Design the body of a small robot joint drive that delivers 24 N m at peak. It is 40 mm long and fits a 52 mm clamp bore, where a 3 mm key enters it by 4 mm, 17.5 mm behind the front face, on the plug side or opposite. From that face back it holds a crossed-roller bearing 41 mm outside, whose rear lies 3 mm deep; a 39.58 mm ring gear from 3 to 16.5 mm, with four 2.5 mm round lugs, 5 mm long, on the front end of its rim at 45° to the plug; a 21 mm ball bearing from 17.5 to 22.5 mm; and a 42 mm stator stack from 21 to 35 mm, with end turns 2.5 mm longer. On a 47 mm circle, the front ring has eight M2 screws, the first at 22.5°. On the same circle, the rear cap has three M2 at 90°, 180° and 270°, four M2.5 at 53°, 127°, 233° and 307°, and 3 mm dowels at 108° and 288°. Angles run from the plug, anticlockwise as seen from the front. Yearly need: 10,000.

Gear, bearings and stator must share one axis, so this is a turned part in 6061-T6, with the holes and pockets milled and drilled afterwards. A cross wall 4.5 mm thick separates gears from motor and carries the ball bearing in a 3.5 mm deep seat. A channel in the wall gives the end turns 0.3 mm of room and leaves a ledge for the stack.

The gear's bore is 39.5 mm, so the gear is a 0.08 mm shrink fit in the warmed housing. I don't trust torque to that fit alone. The ring takes about 23 N m of reaction, or 23 / (4 × 0.01975) = 291 N on each lug, and half-round pockets catch them. That is 47 MPa over 1.25 × 5 mm.

The wall round the stator is 5 mm. A key hole with its drill point goes about 5.4 mm deep and would break through there, but at 17.5 mm it meets the cross wall. There are two such holes, opposite each other, so the drive can be clamped either way round.

The model, in CadQuery:

```python
"""Small housing. The drive's output face is z = 0, and the housing's front face lies behind it at z = -5; the plug is toward +x."""

import math
import cadquery as cq

PITCH = {2: 0.4, 2.5: 0.45}

# The depths below are measured behind the output face.
d, width, nose = 52, 40, 5
ring, gear, stator = (30, 41, 5), (39.5, 36, 12), (42, 29)
ball = (12, 21, 5)  # bearing 6801
screw, mount, dowel, key = 2, 2.5, 3, (3, 2.5)
rim_circle = (d + stator[0]) / 2
centre = nose + width / 2
end = nose + width  # of the housing
ring_foot = nose - 2 + ring[2]
web = ring_foot + 1.5 + gear[2]  # the housing's cross wall
stator_top = web + 4.5
lug = 2.5  # the ring gear's half-round lugs
dowel_deep = 5.5  # in the housing

RING_ANGLES, CAP_ANGLES, MOUNT_ANGLES = [22.5 + 45 * k for k in range(8)], (90, 180, 270), (53, 127, 233, 307)  # the plug is at 0
DOWEL_ANGLES = (108, 288)
KEY_LONG = 8
LUG_ANGLES, LUG_LONG = (45, 135, 225, 315), 5
WINDING = 2.5


def polar(radius, *angles):
    return [(radius * math.cos(math.radians(a)), radius * math.sin(math.radians(a))) for a in angles]


def spun(profile):
    """The solid of a half section (radius, z) about z."""
    return cq.Workplane("XZ").polyline(profile).close().revolve(360, (0, 0, 0), (0, 1, 0))


def round_spots(d, angles, level, out=1):
    """Places on a circle of a face at that level; their z leaves the face, up (1) or down (-1)."""
    return [cq.Location(cq.Plane((x, y, level), (1, 0, 0), (0, 0, out))) for x, y in polar(d / 2, *angles)]


def sink(places, profile):
    tool = spun(profile).val()
    return cq.Workplane().newObject([tool.moved(p) for p in places])


def drill(places, d, depth):
    return sink(places, [(0, 0), (d / 2, 0), (d / 2, -depth), (0, -depth)])


def stepped(places, d, depth, core, floor):
    """A blind hole over its narrower core hole and the drill's point."""
    return sink(places, [(0, 0), (d / 2, 0), (d / 2, -depth), (core, -depth), (core, -floor),
                         (0, -floor - core * math.tan(math.radians(20)))])


def tap(places, d, depth):
    """A blind thread over its core hole and the drill's point."""
    return stepped(places, d, depth, (d - PITCH[d]) / 2, depth + 2 * PITCH[d])


def dowel_hole(places, d, depth):
    """A blind reamed hole over its core hole and the drill's point."""
    return stepped(places, d, depth, d / 2 - 0.1, depth + 0.6)


def broken(profile, size=0.3):
    """A turned half section, given anticlockwise, with its outside corners chamfered."""
    points, corners = [cq.Vector(*p) for p in profile], []
    for k, here in enumerate(points):
        back, on = points[k - 1] - here, points[(k + 1) % len(points)] - here
        square = abs(back.dot(on)) < 1e-6 and min(back.Length, on.Length) > 2 * size
        if square and on.cross(back).z > 0:
            corners += [here + back.normalized() * size, here + on.normalized() * size]
        else:
            corners.append(here)
    return [(p.x, p.y) for p in corners]


bore = ball[1] / 2
housing_profile = [
    (stator[0] / 2, -end), (d / 2, -end), (d / 2, -nose), (ring[1] / 2, -nose),
    (ring[1] / 2, -ring_foot), (gear[0] / 2, -ring_foot), (gear[0] / 2, -web), (bore - 1.5, -web),
    (bore - 1.5, -web - 1), (bore, -web - 1), (bore, -stator_top), (stator[0] / 2, -stator_top),
]

# The room for the stator's end turns, which leaves a ledge for its stack.
winding_channel = (
    cq.Workplane("XY", origin=(0, 0, -stator_top))
    .circle((stator[0] - 1.8) / 2)
    .circle((stator[1] - 1) / 2)
    .extrude(WINDING + 0.3)
)

# On the plug's side and opposite it.
key_holes = [cq.Location(cq.Plane((way * d / 2, 0, key[1] - centre), (0, 1, 0), (way, 0, 0))) for way in (-1, 1)]

result = (
    spun(broken(housing_profile))
    .cut(winding_channel)
    .cut(drill(round_spots(gear[0], LUG_ANGLES, -nose), lug, ring_foot - nose + LUG_LONG + 0.3))
    .cut(tap(round_spots(rim_circle, RING_ANGLES, -nose), screw, 2 * screw + 2))
    .cut(tap(round_spots(rim_circle, CAP_ANGLES, -end, -1), screw, 2 * screw + 2))
    .cut(tap(round_spots(rim_circle, MOUNT_ANGLES, -end, -1), mount, 2 * mount + 3.5))
    .cut(dowel_hole(round_spots(rim_circle, DOWEL_ANGLES, -end, -1), dowel, dowel_deep))
    .cut(dowel_hole(key_holes, key[0], KEY_LONG / 2 + 0.3))
)
```
